A servo's second gear turns above its motor, and a fixed dome with the gear's lower bush stands up inside it. This wheel takes the drive from the pinion beside it and passes it to its own pinion higher up. Heights are from the wheel's toothed underside.

- Driving pinion: hardened steel, module 0.3, 12 teeth, shift +0.5, 20°, on 9.0 mm centres; reduction 4:1
- Above that pinion, on the same line, a Ø6.35 gear begins at 2.2 mm
- Fixed dome and bush: Ø6.2, up to 4.0 mm
- Own pinion: module 0.4, 9 teeth, shift +0.5, topped to Ø4.03 between 4.2 and 6.0 mm, full teeth above
- Another wheel sweeps over at 6.4 mm
- 0.27 N m at stall, 790 rpm, greased
- Quantity: 50,000 a year

The teeth must lie low, under the neighbouring gear, while the pinion's seat starts at 4.2 mm, above the dome. A flat wheel can't do both, so this one is a bell.

- Toothed rim: 48 teeth of module 0.3, 1.8 mm wide, which leaves 0.4 mm under the gear above.
- Bell: Ø8.8 outside and Ø7 inside, about 0.4 mm clear of the dome all round. Its 0.9 mm wall sees about 3 MPa of shear at stall.
- Hub: the top 1.8 mm, broached to the pinion's nine teeth with 0.03 mm of interference. The teeth carry the torque, and the full ones above stop the hub.

The shift of −0.5 balances the pinion's and keeps the centres at 9.0 mm.

Brass C360 is turned from both ends, broached and hobbed with little tool wear, and runs well against hardened steel.

The model, in build123d:

```python
"""Second wheel."""

from math import acos, cos, pi, radians, sin, tan
from build123d import *

PRESSURE_ANGLE, ROOT_FILLET = 20, 0.35  # the fillet in modules
PINION, WHEEL = (0.85, 0.01), (1, 0.045)  # short pinion teeth keep a land at the tip; 0.055 of backlash bears centres 0.075 short
SECOND_WHEEL = (0.3, 48, -0.5, *WHEEL)
SECOND_PINION = (0.4, 9, 0.5, *PINION)
PRESS = 0.03
END_PLAY = 0.2
SECOND_STUB_D = 4
GEAR_GAP = 2 * END_PLAY
FIRST_WHEEL_W = 0.9
SECOND_WHEEL_W = 1.8
OUTPUT_W = 3.8
FIRST_WHEEL_Z = -0.4
SECOND_WHEEL_Z = FIRST_WHEEL_Z + FIRST_WHEEL_W + GEAR_GAP
OUTPUT_Z = SECOND_WHEEL_Z + SECOND_WHEEL_W + GEAR_GAP
THIRD_WHEEL_Z = OUTPUT_Z + OUTPUT_W + GEAR_GAP
BELL_D, BELL_BORE_D, BELL_EDGE, SECOND_STUB_L = 8.8, 7, 0.3, 1.8
BELL_H = THIRD_WHEEL_Z - GEAR_GAP - SECOND_WHEEL_Z
BELL_DEPTH = BELL_H - SECOND_STUB_L
UP = (Align.CENTER, Align.CENTER, Align.MIN)


def polar(radius, angle):
    return radius * cos(angle), radius * sin(angle)


def tip_d(gear):
    module, teeth, shift, addendum, _ = gear
    return module * (teeth + 2 * shift + 2 * addendum)


def root_d(gear):
    module, teeth, shift, *_ = gear
    return module * (teeth + 2 * shift - 2.5)


def toothed(gear, thinner=0, topped=None):
    """Involute outline with a tooth on +x; topped cuts the tips to that diameter."""
    module, teeth, shift, _, thinning = gear
    pressure = radians(PRESSURE_ANGLE)
    base, root = module * teeth / 2 * cos(pressure), root_d(gear) / 2
    tip = (topped or tip_d(gear)) / 2
    thickness = module * (pi / 2 + 2 * shift * tan(pressure)) - thinning - thinner

    def half_angle(radius):
        roll = acos(min(base / radius, 1))
        return thickness / (module * teeth) + tan(pressure) - pressure - tan(roll) + roll

    def both_flanks(points):
        return points, [(x, -y) for x, y in points]

    foot = max(base, root + ROOT_FILLET * module)
    radii = [foot + (tip - foot) * (k / 4) ** 1.5 for k in range(5)]
    flanks = both_flanks([polar(r, half_angle(r)) for r in radii])
    toe_angle = half_angle(foot) + ROOT_FILLET * module / root
    toes = both_flanks([polar(root, toe_angle), polar(1, toe_angle - pi / 2), polar(root - module / 2, toe_angle)])
    with BuildSketch() as tooth:
        with BuildLine():
            for flank, (toe, heading, sunk) in zip(flanks, toes):
                Spline(flank)
                TangentArc(toe, flank[0], tangent=heading)
                Polyline(toe, sunk, (sunk[0], 0))
            RadiusArc(flanks[0][-1], flanks[1][-1], tip)
        make_face()
    with BuildSketch() as outline:
        Circle(root)
        with PolarLocations(0, teeth):
            add(tooth.sketch)
    return outline.sketch


def socket_bore(gear):
    """The drill that clears a pinion's root fillets."""
    return round(root_d(gear) + 2 * ROOT_FILLET * gear[0], 1)


def pinion_socket(gear, stub_d, press=PRESS):
    """A wheel's toothed hole, tight on the flanks and tips of its pinion's stub."""
    with BuildSketch() as socket:
        add(toothed(gear, thinner=press, topped=stub_d + PRESS - press))
        Circle(socket_bore(gear) / 2)
    return socket.sketch


with BuildPart() as wheel:
    extrude(toothed(SECOND_WHEEL), amount=SECOND_WHEEL_W)
    Cylinder(BELL_D / 2, BELL_H, align=UP)
    chamfer(wheel.edges().group_by(Axis.Z)[-1], BELL_EDGE)
    Cylinder(BELL_BORE_D / 2, BELL_DEPTH, align=UP, mode=Mode.SUBTRACT)
    extrude(pinion_socket(SECOND_PINION, SECOND_STUB_D), amount=BELL_H, mode=Mode.SUBTRACT)

result = wheel.part
```
